In a vertical gel cell, each glass sandwich stands with its lower corners on two rests in the buffer trough. Design the rest for one hand; a mirrored one serves the other corners.

It sits on the trough floor in a corner between an end wall and a return wall. From the return wall, the sandwich's faces are at 2.8 and 11.85 mm; its two plates vary by 0.2 mm each. Its end is 5 mm from the end wall. If it shifts more than 4.25 mm lengthwise, it uncovers part of a gasket.

The sandwich weighs 14 N, half of it on this rest. It is lowered by hand, up to 1.7 mm too far from the return wall, and must not topple before it is clamped. Buffer 19 mm deep has to reach the gel at its lower edge. The gel starts 12 mm from the sandwich's end, and its outermost lane 5.5 mm further in. Stay within 26 mm of the return wall and 28 mm of height. TBE buffer, 4 to 50 °C; 600 a year.

Three things are asked: lift the glass into the buffer, keep it upright, and stop it from wandering. A 20 mm cube of clear acrylic does all three, milled and cemented to the floor.

The seat is 6 mm high, so buffer flows under the glass and still wets its lowest 13 mm. It reaches 15 mm under the sandwich and so covers the last 3 mm of the gel's lower edge, but no lane. The slot above it is 14 mm deep and 9.85 mm wide. That leaves 0.4 mm on each side of the 9.05 mm sandwich, enough for two plates that are both 0.2 mm too thick.

The glass comes down as much as 1.7 mm too far out, so the outer lip has a lead-in 3 mm wide, at 30° to the vertical. The inner lip has room for only 1.5 mm.

A stop leaves 1.5 mm of play at the glass's end. Without it the glass could slide 5 mm to the end wall and uncover the gasket. In front of the stop a 7 mm channel runs right across, so the cutter leaves no round corners where the glass has square ones.

The model, in FreeCAD:

```python
"""Plate rest. Lifts the gel's foot into the buffer and keeps it from toppling; the stop at +x keeps the glass over the gasket.
Origin in the middle of the underside; the return wall is at y = -10 and the end wall at x = 10."""

from math import radians, tan
import FreeCAD as App
import Part
from FreeCAD import Vector

GEL_W = 316
GEL_T = 1
SPACER_W, GLASS_T = 12, 4
GLASS_W = GEL_W + 2 * SPACER_W
BOND = 0.05  # the epoxy under the spacers between the plates
SANDWICH_T = 2 * GLASS_T + GEL_T + BOND
BASE_L = 360
BASE_W = 130
WALL_T = 5
SHORT_L = 26
RECESS_Y = BASE_W / 2 - WALL_T - SHORT_L
REST_L, REST_W, REST_H, REST_SEAT, REST_RELIEF = 20, 20, 20, 6, 7
REST_LEAD, INNER_LEAD, LEAD_ANGLE = 3, 1.5, 30  # they catch a sandwich that is lowered along the slack gasket
REST_X, REST_Y = BASE_L / 2 - WALL_T - REST_L / 2, RECESS_Y + REST_W / 2
REST_PLAY, REST_STOP = 0.4, GLASS_W / 2 + 1.5 - REST_X  # play for float glass of 4 +- 0.2
TANK_W = 72
SEAL_GAP = 0.8
GLASS_Y = TANK_W / 2 + SEAL_GAP


def rest_flanks():
    return GLASS_Y - REST_PLAY - REST_Y, GLASS_Y + SANDWICH_T + REST_PLAY - REST_Y


def flank(at, lead):
    return [(at, REST_SEAT), (at, REST_H - abs(lead) / tan(radians(LEAD_ANGLE))), (at + lead, REST_H)]


def prism(points, direction):
    return Part.Face(Part.makePolygon(points + points[:1])).extrude(direction)


inner, outer = rest_flanks()
rest = Part.makeBox(REST_L, REST_W, REST_H, Vector(-REST_L / 2, -REST_W / 2, 0))

profile = flank(outer, REST_LEAD) + flank(inner, -INNER_LEAD)[::-1]
slot = prism([Vector(REST_STOP, y, z) for y, z in profile], Vector(-REST_L, 0, 0))

profile = flank(REST_STOP, REST_LEAD) + [(REST_STOP - REST_RELIEF, REST_H), (REST_STOP - REST_RELIEF, REST_SEAT)]
relief = prism([Vector(x, -REST_W, z) for x, z in profile], Vector(0, 2 * REST_W, 0))

result = rest.cut(slot).cut(relief).removeSplitter()
Part.show(result)
```
